Maximum flow of a pump is set by a plug that limits its servo piston. The plug closes the servo cylinder and is backed by an adjusting screw.

Requirements:
- Cylinder mouth: 40 mm bore with a 30 degree lead-in, 2 mm long.
- Oil at up to 343 bar on the inner side, open air on the other, so that any leak runs out of the pump along the screw.
- The screw bears on the axis with a flat tip 16.8 mm across.
- The servo piston, 38 mm, comes to rest on the inner side with up to 13 kN.
- The plug must slide by about 7 mm when the screw is set, and stay tight.
- It must lie within the first 30 mm of the bore, to keep an oil port open.
- Mineral oil; 2,400 a year.

Oil pushes the plug onto its screw with 1,257 mm² × 34.3 MPa = 43 kN, more than the servo piston ever does. The screw holds only the middle 16.8 mm, so the plug bends like a plate. Taken across its diameter, 12 mm of thickness gives about 110 MPa, easy for 42CrMo4.

It is turned from 45 mm bar to 39.92 mm, loose enough to slide. A plain O-ring would creep into that gap at 343 bar. The groove is therefore 4.5 mm wide and holds a 2 mm O-ring with a 1.4 mm PTFE ring behind it, on the screw's side.

The inner edge has a long chamfer, 1 by 1.5 mm; the edge toward the screw has 0.5 mm.

CAD program (CadQuery, mm):

```python
"""Large stopper. A plug with an O-ring that slides in its bore and bears on an adjusting screw."""

import cadquery as cq

PLAY = 0.04
RING_SEAT = 1.5
SERVO_MOUTH = 40
STOPPER_L = 12
BACKUP_Z = 3


def groove(r, start, end):
    return cq.Workplane("XY", origin=(0, 0, start)).circle(r + 10).circle(r).extrude(end - start)


def stopper_profile(bore, length):
    r = (bore - 2 * PLAY) / 2
    return [(r - 1, length), (r, length - 1.5), (r, 0.5), (r - 0.5, 0)], (bore / 2 - RING_SEAT, min(length / 2 - 1.5, BACKUP_Z), length / 2 + 1.5)


bore = SERVO_MOUTH
length = STOPPER_L

profile, ring_groove = stopper_profile(bore, length)
stopper = (
    cq.Workplane("XZ")
    .polyline([(0, length), *profile, (0, 0)])
    .close()
    .revolve(360, (0, 0, 0), (0, 1, 0))
    .cut(groove(*ring_groove))
)

result = stopper
```
